This part carries one edge of the walkway on a sectional beach track, and edges the slot in which a seat's wheel plate runs. Measured from the track's centre line and the deck's underside, the deck is 253 mm wide and 15 mm thick. It is held by M5 countersunk screws from above at x = 108, in 28 rows 82 mm apart. The wheel plate passes between x = 148 and 153. Sections repeat every 2,300 mm and need a 4 mm gap. Cross ties stand below every 355 mm, the first 85 mm from the joint. A light strip, 7 mm high and 3.5 mm thick, sits beside the slot below the deck's surface. A foot may put 1,200 N on one edge, in sea water and sand. 560 a year.

Three jobs at three heights suggest a Z section: a ledge under the deck, a web beside it, and a lip level with its top. It is folded from 2.5 mm sheet in 316 and is 2,296 mm long.

The ledge reaches in to x = 96, so the screws at 108 have metal all round. Its tapped holes give M5 about three threads, enough to hold a board down, and need no nuts below. The web's face at x = 129 stands 2.5 mm off the deck. The bend's inside radius takes up that room at the deck's underside, so the deck lies flat but can't be any wider. The lip ends at x = 143, 5 mm from the wheel plate, and shelters the light strip under it.

The section is only 17.5 mm high, with a modulus of about 500 mm³. In the end span, 0.2 × 1,200 × 355 / 500 = 170 MPa. The end that overhangs the last tie by 83 mm fares worse: with the foot at its tip, 1,200 × 83 / 500 = 199 MPa. That is just under the yield of 316, about 205 MPa, so the ties can't be spread further apart or moved away from the joints.

CAD program (OpenSCAD, mm):

```openscad
// Stringer, on the track's +x side. x = 0 is the web's face toward the deck, 129 from the track's centre line; z = 0 is the deck's underside, and y = 0 the middle of the length.

$fn = 96;
eps = 0.01;

SECTION_L = 2300;
JOINT_GAP = 4;
STRINGER_T = 2.5;
DECK_HALF = 129;
SLOT_IN = 143;
LEDGE_IN = 96;
SLAT_T = 15;
SLAT_PITCH = 82;
SLAT_SCREW_X = 108;
DECK_SCREW_D = 5;

// Points of an arc about c, from angle a0 to a1.
function arc(c, r, a0, a1) =
    let (n = ceil($fn * abs(a1 - a0) / 360))
    [for (i = [0 : n]) let (a = a0 + (a1 - a0) * i / n) c + r * [cos(a), sin(a)]];

function slat_rows(length) =
    let (count = floor(length / SLAT_PITCH))
    [for (k = [0 : count - 1]) (k - (count - 1) / 2) * SLAT_PITCH];

// The folded sheet's section, x across and y up: ledge, web and top flange, with bends of inner radius t.
module zed_section(t) {
    low = [-t, t];
    high = [2 * t, SLAT_T - 2 * t];
    ledge = LEDGE_IN - DECK_HALF;
    lip = SLOT_IN - DECK_HALF;

    polygon(concat(
        [[ledge, 0], [ledge, -t]],
        arc(low, 2 * t, -90, 0),
        arc(high, t, 180, 90),
        [[lip, SLAT_T - t], [lip, SLAT_T]],
        arc(high, 2 * t, 90, 180),
        arc(low, t, 0, -90)
    ));
}

module stringer(length) {
    t = STRINGER_T;

    difference() {
        rotate([90, 0, 0])
            linear_extrude(height = length - JOINT_GAP, center = true)
                zed_section(t);

        for (y = slat_rows(length))
            translate([SLAT_SCREW_X - DECK_HALF, y, -t - eps])
                cylinder(d = DECK_SCREW_D, h = t + 2 * eps);
    }
}

stringer(SECTION_L);
```
